We need the swivelling body of a robot vacuum's front caster, 50,000 a year. Heights are above the floor.

It turns endlessly in a round well, 46.5 mm across at its narrowest, whose mouth is at 12 mm and whose flat ABS floor is at 32 mm. A 4 mm steel stem, knurled at its lower end, comes down through the centre of that floor to 21.5 mm. The body must grip it and bear on the well floor.

The roller is 20 mm in diameter and 11 mm wide, with its axis at 10 mm, trailing the stem by 8.5 mm. It turns on a 3 x 20 mm steel pin, which goes in from below.

The roller carries up to 15 N. Sills up to 8 mm high arrive from ahead, and hair and grit from everywhere.

The body rubs on ABS, grips a steel stem and has to let a pin snap in, so I mould it in acetal, which slides well and springs back.

A dome with 1.8 mm walls fills the well to within about 1 mm all round, which keeps most hair out. Ahead of the roller it slopes down at 22 degrees, from 13 to 5.5 mm above the floor, so a sill pushes it up instead of stopping it.

An 8.4 mm boss bears on the well floor and holds the stem over 10 mm of length, in a seat 0.12 mm undersize at its end. With 8.5 mm of trail, 15 N puts 128 N mm on that seat.

The pin's seats open toward the floor through necks of 2.6 mm. The 3 mm pin snaps past them, and the floor's load then pushes it deeper. The mould strips these necks off without slides. The roller's pocket leaves about 0.4 mm on each side.

The model, in build123d:

```python
"""Caster body, upside down: z points at the floor, which lies at z = 92, so a height above the floor is 92 - z.
The stem's axis is x = y = 0, and the roller trails toward +y."""

import math
from build123d import *

HEIGHT = 92
BELLY = 80
DRAFT = 0.6
CASTER_WELL_D = 47
CASTER_FLOOR = 60
CASTER_D, CASTER_W, CASTER_TRAIL, STEM_D = 20, 11, 8.5, 4
CASTER_Z = HEIGHT - CASTER_D / 2


def polar(r, degrees, about=(0, 0)):
    return (about[0] + r * math.cos(math.radians(degrees)), about[1] + r * math.sin(math.radians(degrees)))


SIDEWAYS = Plane.YZ  # sketch in y and z, extruded along x


def outline(*corners):
    """A polygon of (x, y) or (x, y, radius) corners."""
    points, ends = [Vector(c[0], c[1]) for c in corners], []
    for k, corner in enumerate(corners):
        p = points[k]
        a, b = (points[k - 1] - p).normalized(), (points[(k + 1) % len(points)] - p).normalized()
        r, half = corner[2] if len(corner) > 2 else 0, math.radians(a.get_angle(b)) / 2
        ends.append((p + a * (r / math.tan(half)), p + (a + b).normalized() * (r / math.sin(half) - r), p + b * (r / math.tan(half))) if r else (p, None, p))
    edges = []
    for k, (start, middle, end) in enumerate(ends):
        if middle is not None:
            edges.append(Edge.make_three_point_arc(start, middle, end))
        if (ends[(k + 1) % len(ends)][0] - end).length > 1e-6:
            edges.append(Edge.make_line(end, ends[(k + 1) % len(ends)][0]))
    return upright(Face(Wire(edges)))


def upright(face):
    return face if face.normal_at().Z > 0 else -face


def arcs(*runs):
    """A closed sketch: each run is a point to draw a line to, or a pair (through, to) for an arc."""
    here, edges = runs[0], []
    for run in [*runs[1:], runs[0]]:
        curved = isinstance(run[0], tuple)
        to = run[1] if curved else run
        if math.dist(here, to) > 1e-6:
            edges.append(Edge.make_three_point_arc(here, *run) if curved else Edge.make_line(here, to))
        here = to
    return upright(Face(Wire(edges)))


def rect(x0, x1, y0, y1, r=0):
    return outline((x0, y0, r), (x1, y0, r), (x1, y1, r), (x0, y1, r))


def box(at, w, h, r=0):
    return rect(at[0] - w / 2, at[0] + w / 2, at[1] - h / 2, at[1] + h / 2, r)


def disc(d, at=(0, 0)):
    return Pos(at[0], at[1]) * Face(Wire.make_circle(d / 2))


def prism(sketch, z0, z1, draft=DRAFT, on=Plane.XY):
    """The sketch at z0, extruded to z1 and narrowing that way by the draft."""
    solid = Solid.extrude(Pos(0, 0, z0) * sketch, (0, 0, z1 - z0))
    if draft:
        solid = solid.draft([f for f in solid.faces() if abs(f.normal_at().Z) < 0.01], Plane((0, 0, z0), z_dir=(0, 0, z1 - z0)), draft)
    return on.location * solid


def rounded(sketch, z0, z1, r, draft=DRAFT, on=Plane.XY):
    """A prism whose edges at z1 are rounded."""
    solid = prism(sketch, z0, z1, draft)
    return on.location * solid.fillet(r, [e for e in solid.edges() if level(z1)(e)])


def turned(*corners):
    """A section of (radius, z) corners, revolved about z."""
    return Solid.revolve(Plane((0, 0, 0), x_dir=(0, -1, 0), z_dir=(-1, 0, 0)).location * outline(*corners), 360, Axis.Z)


def pad(sketches, z0, z1, draft=DRAFT, on=Plane.XY, mode=Mode.ADD):
    add([prism(s, z0, z1, draft, on) for s in (sketches if isinstance(sketches, list) else [sketches])], mode=mode)


def cut(sketches, z0, z1, on=Plane.XY):
    pad(sketches, z0, z1, 0, on, Mode.SUBTRACT)


def level(*heights, axis="Z"):
    """Picks the edges that lie flat at one of these heights."""
    return lambda edge: any(all(abs(getattr(edge @ t, axis) - z) < 0.01 for t in (0, 0.3, 1)) for z in heights)


def seats(points, d, mouth, floor, draft=0.8, on=Plane.XY):
    """Seats for pins and bushes: straight at the floor."""
    r, way = d / 2, math.copysign(1, floor - mouth)
    wide = r + (abs(floor - mouth) - 3) * math.tan(math.radians(draft))
    hole = turned((0, mouth), (wide + 0.3, mouth), (wide, mouth + 0.3 * way), (r, floor - 2.9 * way), (r, floor), (0, floor))
    add([on.location * Pos(p[0], p[1]) * hole for p in points], mode=Mode.SUBTRACT)


def caster_dome(inset):
    r, neck = CASTER_WELL_D / 2 - 1 - inset, BELLY - 1 - inset / 2
    rings = [Pos(0, 0, neck) * Wire.make_circle(r - 0.2), Pos(0, CASTER_TRAIL, CASTER_Z + 4.5 - inset) * Wire.make_circle(12.5 - inset / 2)]
    return prism(disc(2 * r - 0.4), neck, CASTER_FLOOR + 3 - inset, -DRAFT).fuse(Solid.make_loft(rings, ruled=True))


at, floor, hollow = (0, CASTER_TRAIL), CASTER_Z - CASTER_D / 2 - 1, caster_dome(1.8).solid()
with BuildPart() as p:
    pad(box(at, CASTER_W + 4.6, CASTER_D + 5.4, 2.5), HEIGHT, floor - 1.8)
    pad(box(at, 24, 6.8, 1), HEIGHT, CASTER_Z - 3.3)
    add(caster_dome(0.9), mode=Mode.INTERSECT)
    add(caster_dome(0) - hollow.fillet(0.9, [edge for edge in hollow.edges() if level(BELLY - 1.9)(edge)]))
    pad(disc(8.4), floor - 1, CASTER_FLOOR + 0.1)
    add(rounded(box(at, CASTER_W + 1, CASTER_D + 2, 1.2), HEIGHT, floor, 0.9), mode=Mode.SUBTRACT)
    # Snap seats of the pin
    y = CASTER_TRAIL
    cut(arcs(polar(1.52, 30, (y, CASTER_Z)), (y + 1.32, CASTER_Z + 1.4), (y + 2.6, CASTER_Z + 6), (y - 2.6, CASTER_Z + 6), (y - 1.32, CASTER_Z + 1.4),
             polar(1.52, 150, (y, CASTER_Z)), ((y, CASTER_Z - 1.52), polar(1.52, 30, (y, CASTER_Z)))), -10.2, 10.2, SIDEWAYS)
    seats([(0, 0)], STEM_D - 0.12, CASTER_FLOOR + 0.1, floor, 0.5)

result = p.part
```
